- Joins the two pressure hulls of an underwater vehicle and carries cables between them.
- Hulls: 174 mm outside diameter, axes parallel and 326 mm apart. This part crosses at right angles, its axis 32 mm below theirs.
- Cables enter through an 18 mm hole in each hull wall: two of 7 mm, one of 4, two of 3 and one of 2.
- One 7 mm cable leaves at mid-length, at right angles and level, into a tube of 22 mm outside and 19 mm inside diameter that holds a thruster.
- Worst load: two 3 mm plates, 43.5 mm either side of the middle, share a 785 N pull, directed aft and 43° upward, and twist the part by 63 N m in all.
- Sea water outside at 10 bar, dry inside.
- 240 a year.

The part is a beam, a torsion member and a dry cable duct at once, so I use a round tube: stainless steel 316, 25 mm outside, 1.5 mm wall. The 22 mm bore takes all six cables with more than half its area free.

Each half carries 32 N m of twist: 32 000/(2 × 434 × 1.5) = 25 MPa. Bending is 392 N × 38.5 mm = 15 N m. It is the same all the way between the plates. At mid-length, where the cable hole removes part of the wall, it gives about 70 MPa, well below yield near 200.

It is sawn to length and both ends are notched on the mill to the hulls' 174 mm diameter, off centre by 32 mm, so that the weld closes all round without filling gaps. That leaves 164 mm along the axis.

The side hole is 19 mm, equal to the joining tube's bore, so the cable meets no ledge. It pierces one wall only.

The model, in OpenSCAD:

```openscad
// Cross tube. It lies along X with Y up, and the thruster's side is -Z. The origin is on the tube's axis, 60 mm inboard of one hull's axis, so mid-length is at X = 103.

$fn = 96;

HULL_D = 174;
HULL_Y = 163;
HULL_Z = 346;
TOW_WALL = 1.5;  // the tubes that carry the tether's pull are the thicker
CAN_POSTS_X = [365, 507];
SURGE_X = 556;
HEAVE_Z = 363;
LEAD_OUT = SURGE_X - CAN_POSTS_X[1];  // the motor cable leaves each can this far from its propeller end
CROSS_Z = HEAVE_Z - LEAD_OUT;
INBOARD = 60;  // from a hull's axis to the tube's nominal end
CROSS_TUBE_D = 25;
CROSS_TUBE_LENGTH = 2 * (HULL_Y - INBOARD);
STUB_D = 22;
HOLE_D = STUB_D - 2 * TOW_WALL;
HOLE_DEPTH = 8;
eps = 0.01;

module tube() {
    rotate([90, 0, 90])
        linear_extrude(CROSS_TUBE_LENGTH)
            difference() {
                circle(d = CROSS_TUBE_D);
                circle(d = CROSS_TUBE_D - 2 * TOW_WALL);
            }
}

// The hulls that the tube's ends are notched to fit
module copes() {
    for (x = [-INBOARD, CROSS_TUBE_LENGTH + INBOARD])
        translate([x, HULL_Z - CROSS_Z, 0])
            cylinder(d = HULL_D, h = 400, center = true, $fn = 360);
}

module stub_hole() {
    translate([CROSS_TUBE_LENGTH / 2, 0, -CROSS_TUBE_D / 2 - eps])
        cylinder(d = HOLE_D, h = HOLE_DEPTH + eps);
}

difference() {
    tube();
    copes();
    stub_hole();
}
```
